Body of an 80 mm servo motor. Datum: flange face, z toward the load, y up; mm.
- Machine: 80 square flange, spigot 70 h7×3, four 6.5 holes on a 90 circle (diagonals), M6 heads behind.
- Seal 35×5, front at z=3. Bearing 42×12, z=−4 to −16, fixed by a circlip and shim.
- Stator 74.09×38.5, front at z=−20.6, shrunk in; coil ends reach −12.6, radii 24 to 35.5. Locating pin 2.5 on top, z=−57.5.
- Rear shield at z=−74: spigot 74.36×3.2, M4 at (35, 21) and every 90°, dowel 3 at (21, 35).
- Cable cap: flat 39.2 above the axis; M2.5 at x=±10.5, z=−70.5 and −58; earth M3 at x=8, z=−64.25; wire window 9.5×4.6 at z=−68.5.
- 335 N radial at z=21; 167.5 N inward; 7.17 N m; 80 W of heat; IP65.
- 30,000 a year.

The body has to hold two bearings' worth of alignment and pass 80 W to the flange, so flange, front wall and barrel are one A380 die casting. Bores, faces and spigot are turned from both ends.

The stator bore is 74.00, which leaves 0.09 mm of interference. At 160 °C it opens by about 0.23 mm, so the core slides in against a shoulder. The bearing sits in a hub of about 47 mm that reaches into the coil ends and saves length; four ribs tie it to the barrel. Its seat is 41.98 for a tight ring, with a 44.5 groove for the circlip. A rise of about 50 K takes up that 0.02 mm, since aluminium grows more than steel, so the ring goes in with retaining compound, which holds it in the hot motor.

Recessed corners let the M6 heads in from behind, and the lobes beside them give the M4 screws enough metal. Eight 6 mm cores, about 17 mm deep, lighten these lobes from the flange face. The outside has 0.5° of draft. The cap's flat is milled, because its gasket needs an even face.

The model, in CadQuery:

```python
"""Housing."""

from math import cos, hypot, radians, sin, tan
import cadquery as cq

FRAME = 80
BODY_HALF, RECESS_AT, RECESS_R, LOBE_R = 39.4, 25.4, 7, 4  # at the housing's rear face
LOBE_OUT, LOBE_SIDE = 35, 21  # a screw in a lobe
FACE_STOCK, GATE_STOCK = 0.5, 0.8  # on cast faces; the gate lies in the thicker one
HOUSING_L, HOUSING_DRAFT = 74, 0.5
FLANGE_T, FLANGE_R, EAR_FILLET = 7, 5, 0.6
FLANGE_PCD, FLANGE_HOLE = 90, 6.5
SPIGOT_D, SPIGOT_H = 70, 3
KIDNEY_R, KIDNEY_W, KIDNEY_ARC, KIDNEY_Z = 25.5, 8, 50, -1  # four pockets in the spigot
FLOOR_Z, HUB_Z, HUB_D, RIB_Z, RIB_T = -4.5, -19.5, 46.8, -10.5, 3  # front wall, bearing hub and ribs; the coils' ends lie round the hub
LOBE_HOLE_D, LOBE_HOLE_L, LOBE_HOLE_DRAFT = 6, 18, 2  # cored into the eight thick lobes from the flange face
CAST_BORE_D, CAST_BORE_DRAFT = 73.7, 1.15
MOUTH_D, MOUTH_Z = 74.4, -70  # seat of the shield's spigot
SEAL_D, SEAL_W, WEB_HOLE = 35, 5, 32  # shaft seal 20 x 35 x 5
WINDOW_W, WINDOW_L, WINDOW_R, WINDOW_Z = 9.5, 4.6, 2.2, -68.5  # for the phase wires
CHAMFER, CAST_R = 0.5, 0.8
FRONT_BEARING, FRONT_BEARING_Z = (20, 42, 12, 27), -16  # 6004, fixed; clearance C3, since both of its rings are tight
FRONT_SEAT_FIT = 0.02
SHIM_LAND = 0.1
BORE_GROOVE_D = 44.5
BORE_GROOVE_W = 1.85
BORE_GROOVE_Z = FRONT_BEARING_Z - SHIM_LAND
STATOR_D = 74
CORE_FRONT_Z = -20.6
STATOR_PIN_D = 2.5
STATOR_PIN_Z = -57.5
DOWEL_D = 3
DOWEL_SUNK = 5
CAP_SEAT = 39.2  # milled flat on the housing, above the axis
CAP_L = 21
CAP_W = 28
CAP_SCREW_X = (3.5, 16)
CAP_SCREW_Y = 10.5
EARTH_X = 9.75
EARTH_Y = 8
SHIELD_SCREWS = [(LOBE_OUT, LOBE_SIDE), (-LOBE_SIDE, LOBE_OUT), (-LOBE_OUT, -LOBE_SIDE), (LOBE_SIDE, -LOBE_OUT)]
LOBES = SHIELD_SCREWS + [(y, x) for x, y in SHIELD_SCREWS]
DOWEL_AT = (LOBE_SIDE, LOBE_OUT)
CAP_SCREWS = [(x, side * CAP_SCREW_Y) for x in CAP_SCREW_X for side in (-1, 1)]
SHIELD_TAP = (4, 0.7, 10.5, 13)
DOWEL_HOLE = (DOWEL_D, 0.2, DOWEL_SUNK + 0.5, DOWEL_SUNK + 1.2)  # reamed
CAP_THREAD = 2.5
EARTH_THREAD = 3


def slope(degrees):
    return tan(radians(degrees))


def profile(points):
    """A closed sketch through (u, v) or (u, v, corner radius)."""
    sketch = cq.Sketch().polygon([p[:2] for p in points + points[:1]])
    for u, v, r in (p for p in points if len(p) == 3):
        sketch = sketch.vertices(cq.selectors.NearestToPointSelector((u, v, 0))).fillet(r).reset()
    return sketch


def turned(points):
    """The half section through (radius, z), turned about the z axis."""
    return cq.Workplane("XZ").placeSketch(profile(points)).revolve(360, (0, 0, 0), (0, 1, 0))


def drafted(sketch0, sketch1, z0, z1):
    """A drafted prism from one section, laid at z0, to the other at z1."""
    return (
        cq.Workplane("XY", origin=(0, 0, z0))
        .placeSketch(sketch0, sketch1.moved(cq.Location((0, 0, z1 - z0))))
        .loft(ruled=True)
    )


def hole_of(thread, pitch, depth, drilled, point=140):
    """A blind tapped hole that goes up from z = 0."""
    core = (thread - pitch) / 2
    return turned([(0, 0), (thread / 2, 0), (thread / 2, depth), (core, depth), (core, drilled), (0, drilled + core / slope(point / 2))])


def recess_section(grow):
    half, recess, far = BODY_HALF + grow + 0.05, RECESS_AT + grow, FRAME * 0.6
    return profile([(far, far), (recess - 8, far), (recess - 8, half), (recess, half, LOBE_R + grow), (recess, recess, RECESS_R - grow),
                    (half, recess, LOBE_R + grow), (half, recess - 8), (far, recess - 8)])


def corner_recess():
    """What the die takes out of one corner of the body, behind the flange ear."""
    grow = (HOUSING_L - FLANGE_T) * slope(HOUSING_DRAFT)
    half = BODY_HALF + grow + 0.05
    tool = drafted(recess_section(grow), recess_section(-2 * slope(HOUSING_DRAFT)), -FLANGE_T, -HOUSING_L - 2)
    return (
        tool.faces(">Z")
        .edges()
        .filter(lambda e: max(e.Center().x, e.Center().y) < half + 0.1)
        .fillet(EAR_FILLET)
    )


def kidney(width):
    """Section of the kidney pocket on the +x side."""
    half = KIDNEY_ARC / 2
    x, y = KIDNEY_R * cos(radians(half)), KIDNEY_R * sin(radians(half))
    return (
        cq.Sketch()
        .arc((0, 0), KIDNEY_R + width / 2, -half, KIDNEY_ARC)
        .arc((x, y), width / 2, half, 180)
        .arc((0, 0), KIDNEY_R - width / 2, half, -KIDNEY_ARC)
        .arc((x, -y), width / 2, 180 - half, 180)
        .assemble()
    )


def at_rib_root(edge):
    """Whether the edge is one where a rib meets the hub, the floor or the wall."""
    c = edge.Center()
    near = HUB_D / 2 - 1 < hypot(c.x, c.y) < STATOR_D / 2 and abs(abs(c.x) - abs(c.y)) < RIB_T + 1
    own = edge.geomType() == "LINE" and c.z < RIB_Z + 0.01
    return near and RIB_Z - 0.01 < c.z < FLOOR_Z + 0.01 and not own


def cast_housing():
    """The die casting, with stock on its fitting faces."""
    back, front = -HOUSING_L - FACE_STOCK, SPIGOT_H + FACE_STOCK
    seat, web = FRONT_BEARING[1] / 2 - 0.4, SPIGOT_H - SEAL_W + FACE_STOCK
    wall = CAST_BORE_D / 2 - (FLOOR_Z - back) * slope(CAST_BORE_DRAFT)
    lean = (FLOOR_Z - HUB_Z) * slope(2.6)
    flange = cq.Sketch().rect(FRAME, FRAME).vertices().fillet(FLANGE_R).reset()
    casting = cq.Workplane("XY", origin=(0, 0, GATE_STOCK)).placeSketch(flange).extrude(back - GATE_STOCK, taper=HOUSING_DRAFT)
    recess = corner_recess()
    for k in range(4):
        casting = casting.cut(recess.rotate((0, 0, 0), (0, 0, 1), 90 * k))
    casting = casting.union(
        cq.Workplane(obj=cq.Solid.makeCone(SPIGOT_D / 2 + 0.6, SPIGOT_D / 2 + 0.4, front - GATE_STOCK, cq.Vector(0, 0, GATE_STOCK)))
    )
    casting = casting.cut(
        turned([(0, back), (CAST_BORE_D / 2, back), (wall, FLOOR_Z, 1.5), (HUB_D / 2 + lean, FLOOR_Z, 1.5), (HUB_D / 2, HUB_Z, 1), (seat, HUB_Z),
                (seat - lean, FLOOR_Z, 0.8), (WEB_HOLE / 2 - 0.4, FLOOR_Z), (WEB_HOLE / 2 - 0.7, web), (SEAL_D / 2 - 0.8, web, 0.5), (SEAL_D / 2 - 0.4, front), (0, front)])
    )
    ribs = (  # from the hub to the wall
        cq.Workplane("XY", origin=(0, 0, FLOOR_Z + 0.5))
        .polarArray((HUB_D + STATOR_D) / 4 - 0.4, 45, 360, 4)
        .rect((STATOR_D - HUB_D) / 2 + 1.2, RIB_T + 1)
        .extrude(RIB_Z - FLOOR_Z - 0.5, taper=3)
    )
    casting = casting.union(ribs)
    casting = casting.edges().filter(at_rib_root).fillet(CAST_R)
    pocket = drafted(kidney(KIDNEY_W), kidney(KIDNEY_W - 2 * (front - KIDNEY_Z) * slope(5)), front, KIDNEY_Z)
    for k in range(4):
        casting = casting.cut(pocket.rotate((0, 0, 0), (0, 0, 1), 90 * k))
    for x, y in LOBES:
        casting = casting.cut(
            cq.Workplane(obj=cq.Solid.makeCone(LOBE_HOLE_D / 2, LOBE_HOLE_D / 2 - LOBE_HOLE_L * slope(LOBE_HOLE_DRAFT), LOBE_HOLE_L,
                                               cq.Vector(x, y, GATE_STOCK), cq.Vector(0, 0, -1)))
        )
    floors = (KIDNEY_Z, GATE_STOCK - LOBE_HOLE_L)
    return (
        casting.faces("|Z")
        .filter(lambda f: min(abs(f.Center().z - z) for z in floors) < 0.01)
        .edges()
        .fillet(CAST_R)
    )


def housing_front():
    """Flange face and spigot as (radius, z), from the seal bore outward."""
    return [(SEAL_D / 2, SPIGOT_H), (SPIGOT_D / 2 - CHAMFER, SPIGOT_H), (SPIGOT_D / 2, SPIGOT_H - CHAMFER), (SPIGOT_D / 2, 0), (FRAME * 0.72, 0)]


def seal_bore():
    return [(SEAL_D / 2 + 0.3, SPIGOT_H), (SEAL_D / 2, SPIGOT_H - 0.8), (SEAL_D / 2, SPIGOT_H - SEAL_W), (WEB_HOLE / 2, SPIGOT_H - SEAL_W)]


def stator_bore():
    return [(MOUTH_D / 2 + 0.2, -HOUSING_L), (MOUTH_D / 2, -HOUSING_L + CHAMFER), (MOUTH_D / 2, MOUTH_Z), (STATOR_D / 2, MOUTH_Z + 1), (STATOR_D / 2, CORE_FRONT_Z),
            (STATOR_D / 2 - 2, CORE_FRONT_Z)]


def front_seat():
    r, floor = (FRONT_BEARING[1] - FRONT_SEAT_FIT) / 2, FRONT_BEARING_Z + FRONT_BEARING[2]
    return [(r + CHAMFER, HUB_Z), (r, HUB_Z + CHAMFER), (r, floor), (WEB_HOLE / 2, floor)]


top = cq.Plane(origin=(0, CAP_SEAT, -HOUSING_L), xDir=(0, 0, 1), normal=(0, 1, 0))  # the cap's own x and y
front, bore = housing_front(), stator_bore()
housing = (
    cast_housing()
    .cut(turned([(0, SPIGOT_H), *front[1:], (front[-1][0], SPIGOT_H + 2), (0, SPIGOT_H + 2)]))
    .cut(cq.Workplane("XY", origin=(0, 0, -HOUSING_L)).circle(FRAME).extrude(-2))
    .cut(turned([(0, -HOUSING_L), *bore, (0, CORE_FRONT_Z)]))
    .cut(turned([(0, HUB_Z), *front_seat(), *seal_bore()[::-1], (0, SPIGOT_H)]))
    .cut(cq.Workplane("XY", origin=(0, 0, BORE_GROOVE_Z)).circle(BORE_GROOVE_D / 2).extrude(-BORE_GROOVE_W))
)
housing = (
    housing.copyWorkplane(cq.Workplane("XY"))
    .polarArray(FLANGE_PCD / 2, 45, 360, 4)
    .cskHole(FLANGE_HOLE, FLANGE_HOLE + 0.6, 90, depth=FLANGE_T + 0.5)
)
for x, y in SHIELD_SCREWS:
    housing = housing.cut(hole_of(*SHIELD_TAP).translate((x, y, -HOUSING_L)))
housing = housing.cut(hole_of(*DOWEL_HOLE).translate((*DOWEL_AT, -HOUSING_L)))

# the cap's seat
housing = housing.cut(cq.Workplane(top).rect(2 * CAP_L + 1, CAP_W + 1).extrude(2).edges("|Y").fillet(WINDOW_R))

# window, cap screws, earth screw and stator pin
housing = (
    housing.cut(cq.Workplane(top).center(WINDOW_Z + HOUSING_L, 0).rect(WINDOW_L, WINDOW_W).extrude(-6).edges("|Y").fillet(WINDOW_R))
    .cut(cq.Workplane(top).pushPoints(CAP_SCREWS).circle(CAP_THREAD / 2).extrude(-6))
    .cut(cq.Workplane(top).center(EARTH_X, EARTH_Y).circle(EARTH_THREAD / 2).extrude(-6))
    .cut(cq.Workplane(top).center(STATOR_PIN_Z + HOUSING_L, 0).circle(STATOR_PIN_D / 2).extrude(-6))
)

result = housing
```
